Under each motor of a spray drone a spinning nozzle hangs well clear of the arm. You are to design the post between them.

Datum: the nozzle's own axis, x outboard, z from the arm's axis. At the top, M4 threads face down at y ±38, z 10. Two ribs of the motor's mount bear on the post there, at y ±26 to ±29, x ±18. The mount's bosses for the fairing's screws hang down to z 1, at x -21 to -13, from y ±42 outward. The post passes a window in the fairing near z -48: y ±17, and x ±20 at the middle, narrowing to ±18.7 at the sides. At the foot, the nozzle motor's flat top lies at z -222, with ears for M3 at y ±27 reaching out to y ±32. Its 4 mm lead enters at x -10.

A valve mounts on the outboard side, back face at x 18, centred at z -153. It takes 2.9 mm tapping screws at y -7.2, 26 mm above centre, and y 7.2, 26 mm below. Its 3 mm lead comes from inboard. An 8 mm hose runs down to it at x 34.

Motor and disc weigh about 0.3 kg, with up to 0.18 N m of torque. Constant chemical mist. Needed: 8,000 a year.

Steady light load, chemicals and many small features point to one moulding in glass-filled nylon.

The post is 32 x 36 mm over most of its length, which passes the window with 1 mm a side across and at least 0.7 mm along. A 3 mm web across the middle and side walls of about 3 mm make an H in plan, pulled inboard and outboard. The upright holes in the ears and the foot lie across that pull and are drilled afterwards. The inboard channel runs almost the full height and is open along its face, so both leads simply lie in it. The nozzle's lead leaves through a 10 mm hole in the foot, and the valve's through a 7 mm hole in the web. The outboard side is divided by cross ribs, which brace the side walls. They add little against twisting, but little is needed: at a shear modulus of 2,000 MPa, 0.18 N m twists the plain H by about 1.3°.

Screws decide the ears. The upper ones sit at y ±38 and the lower ears end at ±32, so a straight driver passes them to reach the 7 mm heads above.

The top and foot faces are seats, so they are flat, without draft. With the side walls' 0.6° each way from x 0 they would fall away by 0.19 mm at x 18, and the post could rock under the mount's ribs, and the motor under the post. The mould releases them all the same, since the nylon shrinks away from the steel there.

Two cored bosses carry the valve. A small open fork at z -112 steadies the hose just above it.

CAD program (build123d, mm):

```python
"""Nozzle stem."""

import math
from functools import cache
from build123d import *

INSIDE_R = 1.2
STEM_TOP = 10
STEM_FOOT = -222
STEM_HALF = 16
STEM_DEPTH = 18
STEM_EAR_T = 5
STEM_WALL = 3
STEM_EAR_Y = 38
SPINNER_EAR_Y = 27
STEM_BAND_Z, HOSE_GUIDE_Z = -128, -112
VALVE_Z, VALVE_SCREWS, VALVE_PORT = -153, [(-7.2, 26), (7.2, -26)], 16
X, Y, Z = Vector(1, 0, 0), Vector(0, 1, 0), Vector(0, 0, 1)


def tan(angle):
    return math.tan(math.radians(angle))


def cut(*solids):
    add(list(solids), mode=Mode.SUBTRACT)


def trim(solid):
    add(solid, mode=Mode.INTERSECT)


def rect(u0, u1, v0, v1):
    return [(u0, v0), (u1, v0), (u1, v1), (u0, v1)]


def mirrored(half):
    """A closed outline from its half at positive u."""
    return [*half, *[(-p[0], *p[1:]) for p in reversed(half) if p[0]]]


def corners(points, r=0, inset=0):
    """Each corner (u, v, radius if not r) of an outline drawn in by inset, as the start, middle and end of its arc, its radius and its turn."""
    spots = [Vector(p[0], p[1]) for p in points]
    sense = math.copysign(1, sum(a.cross(b).Z for a, b in zip(spots, spots[1:] + spots[:1])))
    out = []
    for k, p in enumerate(spots):
        a, b = (p - spots[k - 1]).normalized(), (spots[(k + 1) % len(spots)] - p).normalized()
        turn = math.atan2(a.cross(b).Z, a.dot(b))
        inward = Z.cross(a + b).normalized() * sense
        p = p + inward * (inset / math.cos(turn / 2))
        radius = points[k][2] if len(points[k]) > 2 else r
        radius = radius and max(radius - inset * math.copysign(1, turn * sense), 0.3)
        run = radius * abs(math.tan(turn / 2))
        out.append((p - a * run, p + inward * math.copysign(radius / math.cos(turn / 2) - radius, turn * sense), p + b * run, radius, turn))
    return out


def outline(points, r=0, inset=0, plane=Plane.XY):
    arcs, edges = corners(points, r, inset), []
    for (start, middle, end, radius, _), following in zip(arcs, arcs[1:] + arcs[:1]):
        if radius:
            edges.append(Edge.make_three_point_arc(start, middle, end))
        if (following[0] - end).length > 1e-5:
            edges.append(Edge.make_line(end, following[0]))
    return plane * Wire(edges)


def pad(points, start, end, r=0, draft=0, plane=Plane.XY, inset=0):
    """An outline extruded from start to end along the plane's normal; it narrows on the way by the draft angle."""
    first = outline(points, r, inset, plane.offset(start))
    if not draft:
        return Solid.extrude(Face(first), plane.z_dir * (end - start))
    return Solid.make_loft([first, outline(points, r, inset + abs(end - start) * tan(draft), plane.offset(end))], ruled=True)


def two_way(points, low, parting, high, r=0, draft=1, plane=Plane.XY):
    """A pad that is drafted both ways from its parting plane."""
    return pad(points, parting, low, r, draft, plane) + pad(points, parting, high, r, draft, plane)


def rod(at, way, d, length, draft=0):
    """A round boss or hole from a point; it narrows on the way by the draft angle."""
    plane = Plane(Vector(at), z_dir=Vector(way))
    return Solid.make_cone(d / 2, d / 2 - length * tan(draft), length, plane) if draft else Solid.make_cylinder(d / 2, length, plane)


def turned(profile, r=0):
    """A profile (radius, z) revolved about z."""
    return Solid.revolve(Face(outline(profile, r, plane=Plane.XZ)), 360, Axis.Z)


def pocket(room, mouth, r=INSIDE_R):
    """The room of a pocket that opens towards mouth, with all its corners rounded."""
    rim = room.faces().sort_by(Axis((0, 0, 0), mouth))[-1].edges()
    return room.solid().fillet(r, [edge for edge in room.edges() if edge not in rim])


def boss(at, way, d, length, draft):
    """A round boss that stands on a flat wall, its root rounded."""
    r, foot = d / 2, d / 2 + INSIDE_R + 0.1
    return Plane(Vector(at), z_dir=Vector(way)) * turned([(0, -0.5), (foot, -0.5), (foot, 0), (r, 0, INSIDE_R), (r - length * tan(draft), length), (0, length)])


def hole(at, along, d, depth, **finish):
    return {"at": tuple(at), "along": tuple(along), "d": d, "depth": depth, **finish}


def drill(holes):
    """Cuts drilled, reamed and tapped holes; depth is to the drill's point."""
    for h in holes:
        r, cone = h.get("ream", h["d"]) / 2, 0.3 * h["d"]
        mouth = [(h["tap"] / 2, -0.5), (h["tap"] / 2, h["tap_depth"]), (r, h["tap_depth"])] if "tap" in h else [(r, -0.5)]
        cut(Plane(h["at"], z_dir=h["along"]) * turned([(0, -0.5), *mouth, (r, h["depth"] - cone), (0, h["depth"])]))


SIGNS = [(1, 1), (-1, 1), (-1, -1), (1, -1)]  # the four corners of the upper ears
STEM_HOLES = [hole((0, side * y, z), -Z, d, STEM_EAR_T + 3) for side in (-1, 1) for y, z, d in ((STEM_EAR_Y, STEM_TOP, 4.5), (SPINNER_EAR_Y, STEM_FOOT + 4, 3.4))] + [hole((-10, 0, STEM_FOOT), Z, 10, 9)]


@cache
def stem_moulding():
    band = [(STEM_HALF + out, STEM_BAND_Z + z) for out, z in ((0, 3), (0.8, 2), (0.8, -2), (0, -3))]
    edge = mirrored([(STEM_EAR_Y + 6, STEM_TOP + 0.5, 1), (STEM_EAR_Y + 6, STEM_TOP - STEM_EAR_T, 1), (STEM_HALF, STEM_TOP - STEM_EAR_T, 2), *band, (STEM_HALF, STEM_FOOT + 4, 1), (SPINNER_EAR_Y + 5, STEM_FOOT + 4, 1), (SPINNER_EAR_Y + 5, STEM_FOOT - 0.5, 1)])
    flank = [(STEM_DEPTH, STEM_TOP), (STEM_DEPTH, STEM_FOOT), (-30, STEM_FOOT), (-34, -204, 4), (-STEM_DEPTH, -168, 50), (-STEM_DEPTH, STEM_TOP)]
    inside = STEM_HALF - STEM_WALL - 0.2
    with BuildPart() as stem:
        add(two_way(edge, -35, 0, STEM_DEPTH, 0, 0.6, Plane.YZ))
        trim(pad(flank, -50, 50, 0, 0, Plane.XZ))  # takes the draft off the top and the foot, so that both seats are flat
        cut(*[pad([(sx * 20, sy * (STEM_EAR_Y - 7)), (sx * 6, sy * (STEM_EAR_Y + 7)), (sx * 20, sy * (STEM_EAR_Y + 7))], 0, STEM_TOP + 1) for sx, sy in SIGNS])  # the upper ears taper, to clear the mount's bosses for the fairing's screws
        cut(pocket(pad(rect(-inside, inside, STEM_FOOT + 4, STEM_TOP - 3.5), -STEM_WALL / 2, -36, 1.5, -0.6, Plane.YZ), -X))
        levels = [STEM_TOP - 2, -30, -70, HOSE_GUIDE_Z, VALVE_Z, -196, STEM_FOOT + 2]
        cut(*[pocket(pad(rect(-inside, inside, low + 1.5, high - 1.5), STEM_WALL / 2, 20, 1.5, -0.6, Plane.YZ), X) for high, low in zip(levels, levels[1:])])
        add([rod((0, side * (STEM_HALF - 1), VALVE_Z), Y * side, 10, 2, 20) for side in (-1, 1)])  # round boss on each flank
        reach = STEM_DEPTH + VALVE_PORT
        add(pad(rect(-7.5, 7.5, HOSE_GUIDE_Z - 1.3, HOSE_GUIDE_Z + 1.3), STEM_DEPTH - 1, reach + 4, 0, 0.6, Plane.YZ))  # fork that guides the hose
        cut(pad([(reach - 4.1, -4.1, 4), (reach + 5, -4.3), (reach + 5, 4.3), (reach - 4.1, 4.1, 4)], HOSE_GUIDE_Z - 3, HOSE_GUIDE_Z + 3))
        for y, z in VALVE_SCREWS:
            add(boss((STEM_WALL / 2, y, VALVE_Z + z), X, 7.4, STEM_DEPTH - STEM_WALL / 2, 1))
            cut(rod((STEM_DEPTH, y, VALVE_Z + z), -X, 2.5, STEM_DEPTH - 2, 0.5))
        cut(*[rod((0, 6, VALVE_Z + 12), way, 7, STEM_WALL, -2) for way in (X, -X)])  # for the valve's lead
    return stem.part


with BuildPart() as stem:
    add(stem_moulding())
    drill(STEM_HOLES)

result = stem.part
```
